Background: a two-part collar clamps a drone's plug-in arm. This is its lower half; a lever closes it by hand, many times a week.

Take the arm's axis, in the middle of the collar's width, as the origin.
- It grips a slit tube of 38 mm diameter, in a groove 18.2 mm wide. The slits lie level with the axis, one on each side.
- A hinge pin, 4 mm m6 and 16 mm long, lies parallel to the axis, 26 mm to one side. The upper half holds it fast and takes half of the hinge's width; this half must swing on it.
- An M4 screw, 26.5 mm to the other side, pulls the halves together with up to 1 kN. Its head bears on this half.
- A hole of 3.2 mm in the tube's underside is there to keep the collar from turning.
- Rain and grit. 1,800 a year.

The jaw is a flat profile 18 mm wide, so it can be milled almost wholly from one side. Its seat is 38 mm in bore and its back is 3 mm thick, in 7075 because the strap and the lug are slim and loaded at each closing.

The faces stop 1 mm short of the level through the axis. With a like half above, 2 mm stay open, and the screw's pull goes into the tube before the halves can meet.

The lug reaches 8 mm below that level and is 7 mm deep, because the screw's pull bends it. The thinner strap lies against the tube, which supports it. The screw hole is 4.5 mm, so the screw can tilt a little as the jaws swing.

The knuckle fills just under half of the width. Its bore of 4.03 mm runs free on the pin. A 3 mm hole at the bottom takes a pressed pin, whose end enters the tube. Inside corners of R3.5 suit a sturdy cutter.

CAD program (build123d, mm):

```python
"""Lower jaw, drawn upside down: y points down from the arm's axis, and z runs along it."""

import math
from build123d import *

SOCKET_SEAT = 38
JAW_W = 18
JAW_R = 22
JAW_GAP = 1
LUG_TOP, LUG_END, DRAW_Y = 8, 32, 26.5
KNUCKLE_Y = -26
KNUCKLE_R = 4.5
KNUCKLE_ROOM = 5.5
HINGE_FREE = 4.03
PIN_D = 3
PIN_L = 4
BASE = (Align.CENTER, Align.CENTER, Align.MIN)
CLEAR = {3: 3.4, 4: 4.5, 5: 5.5}
CORNER_R = 3.5


def sin(angle):
    return math.sin(math.radians(angle))


def cos(angle):
    return math.cos(math.radians(angle))


COLLAR_PIN = Pos(0, JAW_R) * Rot(-90, 0, 0)
DRAW_HOLE = Pos(DRAW_Y, LUG_TOP) * Rot(-90, 0, 0)
THROAT = (KNUCKLE_Y + (KNUCKLE_R + CORNER_R) * cos(15), -(KNUCKLE_R + CORNER_R) * sin(15))  # centre of the blend from knuckle to seat


def clamp_jaw(hinge_hole):
    """Half of the collar, flat in xy."""
    with BuildPart() as jaw:
        with BuildSketch() as outline:
            Circle(JAW_R)
            Polygon((0, 0), (LUG_END, 0), (LUG_END, LUG_TOP), (0, LUG_TOP), align=None)
            Polygon((0, 0), (-JAW_R * cos(35), JAW_R * sin(35)), (KNUCKLE_Y - KNUCKLE_R * cos(40), KNUCKLE_R * sin(40)), (KNUCKLE_Y, 0), align=None)
            with Locations((0, JAW_GAP)):
                Rectangle(80, 40, align=(Align.CENTER, Align.MAX), mode=Mode.SUBTRACT)
            Polygon((KNUCKLE_Y, 0), THROAT, (THROAT[0], KNUCKLE_R), align=None)
            with Locations(THROAT):
                Circle(CORNER_R, mode=Mode.SUBTRACT)
            Circle(SOCKET_SEAT / 2, mode=Mode.SUBTRACT)
            with Locations((KNUCKLE_Y, 0)):
                Circle(KNUCKLE_R)
            fillet(outline.vertices().sort_by_distance((JAW_R - 1.5, LUG_TOP))[0], CORNER_R)
        extrude(amount=JAW_W / 2, both=True)
        with Locations((KNUCKLE_Y, 0, -0.1)):
            Cylinder(KNUCKLE_ROOM, JAW_W, align=BASE, mode=Mode.SUBTRACT)
            Hole(hinge_hole / 2)
        with Locations(DRAW_HOLE):  # the draw screw is free in both jaws, and turning it sets the clamp
            Hole(CLEAR[4] / 2, LUG_TOP)
    return jaw.part


with BuildPart() as jaw:
    add(clamp_jaw(HINGE_FREE))
    with Locations(COLLAR_PIN):  # a pin keeps the collar from turning
        Hole(PIN_D / 2, PIN_L)

result = jaw.part
```
